A small link carries the movement of a vacuum gauge's sensing tube to a toothed sector. Each end of the link swings on one of these pins.

- The link is 0.5 mm thick, with reamed 2.0 mm eyes. It must swing freely through about 26° and not come off.
- Play in the eye, on the diameter: 0.03 mm. A hairspring keeps the link pushed to one side.
- The pin is fixed for good, and square, to a lever 0.6 mm thick through a 1.1 mm hole. The back of the lever can be reached by a tool.
- Load: 0.07 N across the pin, for 100,000 strokes, plus pump vibration.
- Dry, without oil, at -50 to +60 °C.
- Two per gauge, so 100,000 a year.

The pin must be tight in the lever and loose in the link, so it needs a shoulder between the two. The shoulder is 1.97 mm in diameter, which gives the 0.03 mm of play in a 2.0 mm eye. It is 0.7 mm long for a 0.5 mm link. However hard the tail is riveted, the shoulder lands on the lever and the link keeps 0.2 mm of float.

The head is 2.8 mm across and 0.6 mm thick, and overlaps the eye by 0.4 mm all round. The tail is 1.0 mm, to enter the 1.1 mm hole, and is spread behind the lever into a head 1.65 mm wide and 0.4 mm high.

I turn it from rod, because the shoulder's diameter and length set the fit. The brass is C260 and not a leaded free-cutting grade, since the tail has to spread without cracking. Bearing pressure is only 0.07 / (1.97 x 0.5) = 0.07 N/mm², so it can run dry.

The part in OpenSCAD (millimetres):

```openscad
// Link rivet. Its shoulder leaves the link free.

$fn = 96;

LEVER_T = 0.6;
STAKE_PLAY = 0.1;
STAKE_H = 0.4;
PIVOT_PLAY = 0.03;
LINK_T = 0.5;
LINK_HOLE = 2;
LINK_FLOAT = 0.1;
RIVET_HOLE = 1.1;
RIVET_HEAD = [2.8, 0.6];
RIVET_SHOULDER = [LINK_HOLE - PIVOT_PLAY, LINK_T + 2 * LINK_FLOAT];
RIVET_START = -RIVET_HEAD[1] - RIVET_SHOULDER[1];
RIVET_STEPS = [
    RIVET_HEAD,
    RIVET_SHOULDER,
    [RIVET_HOLE - STAKE_PLAY, LEVER_T],
    [1.5 * RIVET_HOLE, STAKE_H]
];

// Height at which step i begins.
function step_z(start, steps, i) =
    i == 0 ? start : step_z(start, steps, i - 1) + steps[i - 1][1];

// A round piece along z from start; each step is [diameter, length].
module stepped(start, steps) {
    n = len(steps);
    rotate_extrude()
        polygon([
            [0, start],
            for (i = [0 : n - 1], end = [0, 1])
                [steps[i][0] / 2, step_z(start, steps, i + end)],
            [0, step_z(start, steps, n)]
        ]);
}

stepped(RIVET_START, RIVET_STEPS);
```
